- Removable calf panel of an artificial shin; covers damper and circuit board. 600 a year.
- Datum: knee axis; x to the heel, z up.
- Shin cover: 2 mm skin, about 32 behind the axis. Its opening runs from z = −40 (−33 at the sides) to −104, forward to x = −4.5 at the sides, and on as a narrowing tail to −128.
- Damper: flat rear face at x = 18, y = ±16.5, down to z = −60. An adjusting screw in it, at z = −41, must stay reachable.
- Plugs on the board rise to x = 15.4 at z = −69 to −73, none within 5 mm of the middle.
- Charging socket: 7 across, face at x = 20.3, y = 7.5, z = −95.5, with a 9.5 mm rubber cap.
- Fully bent and tilted 7° back, the thigh socket's round back comes to x = 18.8 at z = −72, 23 at −91 and 28 at −103. Its coupling, a collar 42 across, comes to x = 19 at z = −44. The rubber stop lets both go 1° further.
- Rain and sun.

The thigh socket comes deeper than the calf's skin, so the panel needs a hollow. I make it a trough, turned about an upright axis 72 mm behind the knee. Its floor lies at x = 16.9 where the socket comes closest. The socket's back is flatter than the trough, so the gap is least some 17 mm to each side of the middle: about 1.4 mm at the stop, and only some 0.2 with the rubber squeezed flat. That is less than the parts may vary, so I try it with a printed panel before the mould is cut.

The trough's wall is 1.6, because the plugs lie right behind it; elsewhere the skin is 2. The inside corner has a radius of 0.8. A tail carries the trough down into the cover, with a seam of 0.3 all round.

Two pads stand on the damper's rear face, each with an M3 screw at y = ±10. The screws go in dry, since threadlocker cracks ASA. A notch in the top edge lets the coupling's collar in, and a screwdriver reach the adjusting screw. Its lower end is a round of radius 9. That width alone is too narrow for the collar, which at the stop grazes edges at y = ±9, and with the rubber squeezed flat runs 0.7 into them. So the notch is 26 wide (y = ±13) from the top edge down to z = −46, which leaves 0.5 with the rubber squeezed flat. The charging socket has a 7.6 hole in a recess for its cap.

ASA stands sun and rain. The piece is moulded with draft toward the rear.

The part in build123d (millimetres):

```python
"""Rear panel."""

import functools
import math
from build123d import *

def sin(degrees):
    return math.sin(math.radians(degrees))


def cos(degrees):
    return math.cos(math.radians(degrees))


CLEARANCE = {2.5: 2.7, 3: 3.4, 5: 5.5, 6: 6.6, 8: 9}
SIDES = (-1, 1)
TONGUE_REAR = 18
PANEL_SCREW = 3
PANEL_SCREW_Y = 10
PANEL_SCREW_Z = -54.5
PANEL_SEAT_X = 20.2
BOARD_X = 11.5
BOARD_T = 1
JACK_D = 7
JACK_H = 7.8
JACK_Y = 7.5
JACK_Z = -95.5
JACK_CAP_D = 9.5
JACK_FACE = BOARD_X + BOARD_T + JACK_H
COVER_ROWS = [(-155, -22, 26, 21.5), (-152, -27, 29.5, 23.5), (-146, -30.5, 31, 25), (-135, -33, 31.2, 26.5), (-115, -36, 31.5, 29.5),
              (-95, -38.5, 31.8, 32.3), (-70, -40.4, 32.1, 33.8), (-40, -41.6, 32.5, 34.4), (14, -42.6, 33.2, 35)]
COVER_FULLNESS, COVER_TAPER, COVER_WALL, SEAM = (4, 4), 0.02, 2, 0.3  # the taper is the panel's draft
TRIM_REACH = 70
PANEL_TOP, PANEL_HORN, HORN_GAP = -40.5, [(21, -40.5), (13, -33), (6, -33)], 40  # its sides rise beside the knee joint, which turns inside them
PANEL_EDGE = [(6, PANEL_TOP), (-4.5, -48), (-4.5, -80), (14, -99), (24, -104), (45, -104)]
PANEL_CORNER = 4
PANEL_TAIL = [(24, -100), (19, -114), (8, -128)]  # half of it, as y and z: it carries the trough down into the cover
TROUGH = [(19.8, -15), (19.8, -60), (16.9, -68.5), (16.9, -81), (32.6, -130)]
TROUGH_AXIS, TROUGH_BLEND, TROUGH_WALL, TROUGH_ROOT_R = 72, 15, 1.6, 0.8
NOTCH_R, NOTCH_Z = 9, -44  # in the panel's top edge: the coupling's collar comes in here, and a screwdriver reaches the adjusting screw
COLLAR_HALF, COLLAR_END, COLLAR_CORNER = 13, -46, 1  # the notch's upper part is wider, to clear the collar with the rubber stop squeezed flat
LOW = (Align.CENTER, Align.CENTER, Align.MIN)


def side(y=0):
    """The plane at that y with the product's x and z as its own; it extrudes toward -y."""
    return Plane.XZ.offset(-y)


def outline(points, radii=None):
    """A face through the points. A third number bends the way to its point into an arc, positive clockwise; radii rounds corners by their index."""
    with BuildSketch() as sketch:
        with BuildLine():
            for a, b in zip([points[-1], *points], points):
                RadiusArc(a[:2], b[:2], b[2]) if len(b) > 2 else Line(a[:2], b)
        make_face()
        for index, radius in (radii or {}).items():
            fillet(sketch.vertices().sort_by_distance((*points[index][:2], 0))[0], radius)
    return sketch.sketch


def blend(rows, count):
    """Rows at even steps, on curves that pass through the given ones and never overshoot them."""
    steps = [max(abs(v - u) for u, v in zip(a, b)) for a, b in zip(rows, rows[1:])]
    rates = [[(v - u) / h for u, v in zip(a, b)] for a, b, h in zip(rows, rows[1:], steps)]
    slopes = [rates[0], *([2 * p * q / (p + q) if p * q > 0 else 0 for p, q in zip(a, b)] for a, b in zip(rates, rates[1:])), rates[-1]]
    out = []
    for i in range(count):
        s, k = i * sum(steps) / (count - 1), 0
        while k < len(steps) - 1 and s > steps[k]:
            s, k = s - steps[k], k + 1
        t, h = s / steps[k], steps[k]
        out.append([(1 + 2 * t) * (1 - t) ** 2 * a + t * (1 - t) ** 2 * h * p + t * t * (3 - 2 * t) * b + t * t * (t - 1) * h * q
                    for a, b, p, q in zip(rows[k], rows[k + 1], slopes[k], slopes[k + 1])])
    return out


def oval(xa, za, xb, zb, y0, y1, full_a, full_b, taper=0, count=48):
    """Points round a section from a to b, y0 to y1 wide. A fullness of 2 is an ellipse, 4 nearly square; a taper widens it toward a."""
    centre, along = Vector((xa + xb) / 2, (y0 + y1) / 2, (za + zb) / 2), Vector((xa - xb) / 2, 0, (za - zb) / 2)
    points = []
    for k in range(count):
        u, v = cos(110 + 360 * k / count), sin(110 + 360 * k / count)
        n = full_a if u > 0 else full_b
        size = (abs(u) ** n + abs(v) ** n) ** (1 / n)
        points.append(centre + (along * u + Vector(0, (y1 - y0) / 2 * v * (1 + taper * u / size), 0)) / size)
    return points


def skin(rows, wall=0.0, floors=(0, 0), count=48, tolerance=0.03, more=lambda point: 0, swell=lambda point: point):
    """A smooth solid lofted through the rows, or the one that lies wall inside it, and more at each point; floors moves its two flat ends inward, swell each point."""
    rings = [[swell(point) for point in oval(*row, count=count)] for row in blend(rows, count)]
    middles = [sum(ring, Vector()) / len(ring) for ring in rings]
    grid = []
    for i, ring in enumerate(rings):
        before, after = rings[max(i - 1, 0)], rings[min(i + 1, count - 1)]
        normals = [(ring[(k + 1) % len(ring)] - ring[k - 1]).cross(after[k] - before[k]).normalized() for k in range(len(ring))]
        points = [p + n * math.copysign(wall + more(p), n.dot(middles[i] - p)) for p, n in zip(ring, normals)]
        if i in (0, count - 1):
            way = (ring[0] - middles[i]).cross(ring[10] - middles[i]).normalized()
            way *= math.copysign(1, way.dot(middles[1 if i == 0 else -2] - middles[i]))
            points = [p + way * (floors[i > 0] - way.dot(p - middles[i])) for p in points]
        grid.append(points + points[:1])
    mantle = Face.make_surface_from_array_of_points(grid, tol=tolerance, min_deg=3, max_deg=3)
    ends = [Face(Wire([edge])) for edge in mantle.edges() if edge.is_closed]
    return Solid(Shell([mantle, *ends])).fix()


@functools.cache
def shin_skin(wall=0.0):
    return skin([(x0, z, x1, z, -y, y, *COVER_FULLNESS, COVER_TAPER) for z, x0, x1, y in COVER_ROWS], wall, (wall, -wall))


def panel_tail(seam=0):
    """The room that the panel's tail takes in the cover's back."""
    with BuildPart() as tail:
        with BuildSketch(Plane.YZ.offset(TONGUE_REAR)):
            add(outline([*[(-y, z) for y, z in PANEL_TAIL], *PANEL_TAIL[::-1]], dict.fromkeys(range(1, 5), PANEL_CORNER)))
            if seam:
                offset(amount=-seam, kind=Kind.INTERSECTION)
        extrude(amount=TRIM_REACH - TONGUE_REAR, dir=(1, 0, 0))
    return tail.part


def trough(grow=0):
    floor = [(x - grow, z) for x, z in TROUGH]
    with BuildPart() as scoop:
        revolve(side() * outline([*floor, (TROUGH_AXIS, floor[-1][1]), (TROUGH_AXIS, floor[0][1])], dict.fromkeys((1, 2, 3), TROUGH_BLEND)), Axis((TROUGH_AXIS, 0, 0), (0, 0, 1)))
    return scoop.part


def panel_outline():
    corners = [*PANEL_EDGE, (PANEL_EDGE[-1][0], PANEL_TOP), *PANEL_HORN]
    with BuildSketch() as sketch:
        add(outline(corners, dict.fromkeys(range(5), PANEL_CORNER)))
        offset(amount=-SEAM, kind=Kind.INTERSECTION)
    return sketch.sketch


def panel_share():
    """The panel's share of the shin's skin."""
    with BuildPart() as share:
        extrude(side() * panel_outline(), 50, both=True)
        add(panel_tail(SEAM))
        with Locations((0, 0, PANEL_TOP - SEAM)):
            Box(100, HORN_GAP, 20, align=LOW, mode=Mode.SUBTRACT)
    return share.part


def jack_plane(x):
    return Plane((x, JACK_Y, JACK_Z), z_dir=(1, 0, 0))


def panel_screw_planes(x):
    return [Plane((x, s * PANEL_SCREW_Y, PANEL_SCREW_Z), z_dir=(1, 0, 0)) for s in SIDES]


def panel_outside():
    with BuildPart() as body:
        add(shin_skin())
        add(trough(), mode=Mode.SUBTRACT)
        with Locations(*panel_screw_planes(PANEL_SEAT_X)):
            Cylinder(3.1, 5, align=LOW, mode=Mode.SUBTRACT)
        with Locations(jack_plane(JACK_FACE)):
            Cone(JACK_CAP_D / 2 + 0.2, JACK_CAP_D / 2 + 0.4, 8, align=LOW, mode=Mode.SUBTRACT)
    return body.part


def panel_room():
    with BuildPart() as room:
        add(shin_skin(COVER_WALL))
        add(trough(TROUGH_WALL), mode=Mode.SUBTRACT)
        corner = room.edges(Select.NEW).filter_by(GeomType.BSPLINE).filter_by_position(Axis.Z, TROUGH[-1][1], TROUGH[0][1] - 1)
        fillet(corner, TROUGH_ROOT_R)
        with Locations(*panel_screw_planes(TONGUE_REAR)):
            Cone(3.3, 3.5, 5, align=LOW, mode=Mode.SUBTRACT)
        with Locations(jack_plane(JACK_FACE - 2.5)):
            Cone(JACK_CAP_D / 2 + 1.8, JACK_CAP_D / 2 + 2, 8, align=LOW, mode=Mode.SUBTRACT)
    return room.part


def panel_holes():
    with BuildPart() as holes:
        with Locations(*panel_screw_planes(TONGUE_REAR - 1)):
            Cone(CLEARANCE[PANEL_SCREW] / 2 + 0.1, CLEARANCE[PANEL_SCREW] / 2, 6, align=LOW)
        with Locations(jack_plane(JACK_FACE - 3)):
            Cylinder(JACK_D / 2 + 0.3, 4, align=LOW)
        with Locations(Plane((TONGUE_REAR - 1, 0, NOTCH_Z), z_dir=(1, 0, 0))):
            Cylinder(NOTCH_R, 6, align=LOW)
        collar_room = outline([(-COLLAR_HALF, PANEL_TOP), (-COLLAR_HALF, COLLAR_END), (COLLAR_HALF, COLLAR_END), (COLLAR_HALF, PANEL_TOP)], dict.fromkeys((1, 2), COLLAR_CORNER))
        extrude(Plane.YZ.offset(TONGUE_REAR - 1) * collar_room, 6, dir=(1, 0, 0))
    return holes.part


with BuildPart() as panel:
    add(panel_outside())
    add(panel_room(), mode=Mode.SUBTRACT)
    add(panel_share(), mode=Mode.INTERSECT)
    add(panel_holes(), mode=Mode.SUBTRACT)

result = panel.part
```
